This is the panel behind a controller's keypad, joining two side walls whose inner faces are 82 mm apart and 124.5 mm high. From its middle, x right and y up, two snap-in switch banks sit at (-16.5, 40.6) and (-16.5, 2.6). They need finished openings 20.6 wide by 21.3 high and a total panel of 2.9 mm, of which the bonded keypad gives 1.4. A rotary switch at (-16.5, -40.6) needs 9.8 mm for its bush and 3.3 mm for a peg 9.5 mm to its right. The keypad's plug needs 24 × 11 mm at (-8, -19). Air from under the keys must escape at (19, 51), (19, 13) and (19, -19). A circuit board begins 21.6 mm behind the front face. The panel is painted, up to 0.1 mm on a cut edge. 150 a year.

The switch banks settle the thickness: 2.9 less the keypad's 1.4 leaves 1.5 mm. The plate is aluminium 5052, laser cut and folded, which needs no special tool for 150 a year.

A flange 18 mm deep runs back along each side. Less the bend, that gives 15 mm of flat lap for spot welds to the walls, and it stops 3.6 mm short of the circuit board.

Paint would tighten the switch openings, so they are cut 0.1 mm larger on every edge: 20.8 × 21.5 for the banks, 10.0 for the bush and 3.5 for the peg. The plug's window has no close fit and is cut at 24 × 11 with 1.5 mm corners. Three 3 mm holes let the air out from under the keys, which also needs matching holes in the keypad's board.

CAD program (OpenSCAD, mm):

```openscad
// Front plate.

$fn = 96;

WIDTH = 89;
SHEET = 1.5;
BEND_R = 1.5;
CORNER_R = 1.5;
COAT = 0.1;       // room for the powder on an edge
COVER_GAP = 0.5;  // room for powder and bends between cover and wall
WALL_H = 124.5;
PLATE_FLANGE = 18;
WALL_X = WIDTH / 2 - SHEET - COVER_GAP;
INSIDE_X = WALL_X - SHEET;
BANKS = [[-16.5, 40.6], [-16.5, 2.6]];
KEYS = [for (y = [BANKS[0][1], BANKS[1][1], -29.4]) [19, y]];
SELECTOR = [BANKS[0][0], -40.6];
KEY = 19.6;
KEY_WINDOW = 22;
KEY_VENTS = [for (k = KEYS) [k[0], k[1] + (KEY + KEY_WINDOW) / 4]];
KEY_VENT_D = 3;
KEY_HEADER = [-8, -19];
HEADER_WINDOW = [24, 11];
BANK_CUT_W = 20.6;
BANK_CUT_H = 21.3;
BUSH_HOLE = 9.8;
PEG_X = 9.5;
PEG_HOLE = 3.3;

eps = 0.01;

module rounded_rectangle(size, r) {
    offset(r = r)
        square([size[0] - 2 * r, size[1] - 2 * r], center = true);
}

// Sheet on z = 0 with a flange folded up at each side.
module channel(width, length, flange) {
    intersection() {
        // folded section, a closed tube that the side outline cuts open
        rotate([90, 0, 0])
            linear_extrude(length + 2, center = true)
                translate([0, flange])
                    difference() {
                        rounded_rectangle([width, 2 * flange], BEND_R + SHEET);
                        rounded_rectangle([width - 2 * SHEET, 2 * (flange - SHEET)], BEND_R);
                    }
        // side outline, with the free corners of the flanges rounded
        rotate([90, 0, 90])
            linear_extrude(width + 2, center = true)
                hull() {
                    translate([-length / 2, -1])
                        square([length, 1]);
                    for (side = [-1, 1])
                        translate([side * (length / 2 - CORNER_R), flange - CORNER_R])
                            circle(CORNER_R);
                }
    }
}

module cutouts() {
    for (p = BANKS)
        translate(p)
            square([BANK_CUT_W + 2 * COAT, BANK_CUT_H + 2 * COAT], center = true);
    translate(SELECTOR)
        circle(BUSH_HOLE / 2 + COAT);
    translate([SELECTOR[0] + PEG_X, SELECTOR[1]])  // the selector's peg
        circle(PEG_HOLE / 2 + COAT);
    for (p = KEY_VENTS)  // air from under the keys
        translate(p)
            circle(KEY_VENT_D / 2);
    translate(KEY_HEADER)
        rounded_rectangle(HEADER_WINDOW, CORNER_R);
}

module plate() {
    difference() {
        rotate([0, 180, 0])
            channel(2 * INSIDE_X, WALL_H, PLATE_FLANGE);
        translate([0, 0, -SHEET - eps])
            linear_extrude(SHEET + 2 * eps)
                cutouts();
    }
}

plate();
```
